A small mopping robot is lifted by one hand, often wet, at a grip that spans an oval dish in its top panel, 143 mm long, 78 mm wide and 42.7 mm above the floor at its lowest. With heights from the floor and x from the dish's middle, the panel offers a ledge at 54.6 mm at each end of the dish and two round sockets at x = ±58 mm, each 5.9 mm across at its floor at 49.5 mm, with a 2.9 mm hole through the 2 mm beneath; the dome round the dish's ends lies at about 57 mm, and nothing may rise above 75 mm. The grip must take 21 N, three times the wet robot's weight, leave room for fingers and stand up to detergent, and 100,000 are needed a year.

Fingers need depth, so the grip is an arch: its underside is 70.8 mm above the floor at mid-span, 28 mm over the dish. Its top falls from 74 mm in the middle, 1 mm under the limit, to 57.3 mm at the ends, nearly flush with the dome. A large finger is about 20 mm thick, and at the outer fingers, 30 mm to either side of the middle, the gap is still 23 mm. An arch 10 mm lower in the middle would leave only 18 mm there and 15 mm at the outer fingers.

I mould it in ABS, 3.2 mm thick. The waist is 23 mm wide at the ledges' level, of which the draft leaves 22.4 mm up in the hand, and the ends spread to about 37 mm, with their tips resting on the ledges. Taken as a simple beam between the sockets, 21 N × 116 mm / 4 = 610 N mm on a section modulus of about 38 mm³ gives 16 MPa, well inside what ABS bears.

Two 5.5 mm bosses reach down into the sockets from the arch, whose underside they meet at 59.8 mm. Their 2.1 mm pilots take tapping screws from below, so no screw shows, and they end 3.3 mm under the top skin. That makes them 10.4 mm deep; at 6.8 mm, enough for the screws, they would leave 6.9 mm of solid plastic, which sinks the skin. A 1 mm radius softens the upper edge, and the sides have 1° of draft.

CAD program (build123d, mm):

```python
"""Handle."""

import math
from build123d import *

DRAFT = 1
BOSS_D = 5.5
PILOT_D = 2.1
PILOT_DEPTH = 7.4
DISH_L = 143
DISH_W = 78
HANDLE_WAIST, HANDLE_CORNER = 23, (62.8, 18.3)
HANDLE_Z, HANDLE_ARCH, HANDLE_DEPTH, HANDLE_SEAT_Z = 74, 16.7, 3.2, 54.6  # 28 of room for fingers, heights
HANDLE_SCREWS, HANDLE_BOSS_Z = [(-58, 0), (58, 0)], 49.5


def rounds(spots, z0, z1, d, draft=DRAFT, mode=Mode.ADD):
    """Round bosses or holes, d across at z0, that narrow toward z1 (or widen, with a negative draft)."""
    far = d - 2 * abs(z1 - z0) * math.tan(math.radians(draft))
    low, high = (d, far) if z1 > z0 else (far, d)
    with Locations(*[(x, y, (z0 + z1) / 2) for x, y in spots]):
        if draft:
            Cone(low / 2, high / 2, abs(z1 - z0), mode=mode)
        else:
            Cylinder(d / 2, abs(z1 - z0), mode=mode)


def raised(sketch, z0, z1, draft=DRAFT, mode=Mode.ADD):
    """Extrudes each face of a sketch from z0 to z1, narrowing on the way."""
    faces = [Pos(0, 0, z0) * f for f in sketch.faces()]
    faces = [f if (f.normal_at().Z > 0) == (z1 > z0) else -f for f in faces]
    extrude(faces, abs(z1 - z0), taper=draft, mode=mode)


def lead_in(spots, z, d, way, depth=0.3):
    """Chamfers the mouths of holes that run from z along way."""
    rounds(spots, z, z + way * depth, d + 2 * depth, 45, Mode.SUBTRACT)


def pilots(spots, z, way=-1, depth=PILOT_DEPTH):
    rounds(spots, z, z + way * depth, PILOT_D + 0.05, 0.6, Mode.SUBTRACT)
    lead_in(spots, z, PILOT_D, way)


def handle_outline(grow=0.0):
    x, y = HANDLE_CORNER
    end = (y**2 + (DISH_L / 2 - x) ** 2) / (2 * (DISH_L / 2 - x))
    waist = (x**2 + (y - HANDLE_WAIST / 2) ** 2) / (2 * y - HANDLE_WAIST)
    with BuildSketch(mode=Mode.PRIVATE) as outline:
        SlotOverall(DISH_L + 2 * grow, 2 * (end + grow))
        with Locations(*[(0, s * (waist + HANDLE_WAIST / 2)) for s in (-1, 1)]):
            Circle(waist - grow, mode=Mode.SUBTRACT)
    return outline.sketch


def under_arch(below, floor=None):
    """All that lies under the handle's arch, or that far below it; floor: a level that it never falls under."""
    radius = ((DISH_L / 2) ** 2 + HANDLE_ARCH**2) / (2 * HANDLE_ARCH)
    height = lambda x: HANDLE_Z - radius + math.sqrt((radius - below) ** 2 - x**2)
    with BuildPart() as solid:
        with BuildSketch(Plane.XZ):
            with BuildLine():
                ThreePointArc(*[(x, height(x)) for x in (-DISH_L, 0, DISH_L)])
                Polyline((DISH_L, height(DISH_L)), (DISH_L, -30), (-DISH_L, -30), (-DISH_L, height(DISH_L)))  # closes below the arc's far ends
            make_face()
            if floor:
                Rectangle(2 * DISH_L, floor, align=(Align.CENTER, Align.MIN))
        extrude(amount=DISH_W, both=True)
    return solid.part


with BuildPart() as handle:
    raised(handle_outline(), HANDLE_SEAT_Z, HANDLE_Z + 1)
    add(under_arch(0), mode=Mode.INTERSECT)
    fillet(handle.faces().sort_by(Axis.Z)[-1].outer_wire().edges(), 1)
    add(under_arch(HANDLE_DEPTH), mode=Mode.SUBTRACT)
    rounds(HANDLE_SCREWS, HANDLE_BOSS_Z, HANDLE_BOSS_Z + 12, BOSS_D, -DRAFT)  # up into the arch, short of its top skin
    pilots(HANDLE_SCREWS, HANDLE_BOSS_Z, 1, 10.4)  # deeper than the screws need, against sink marks

result = handle.part
```
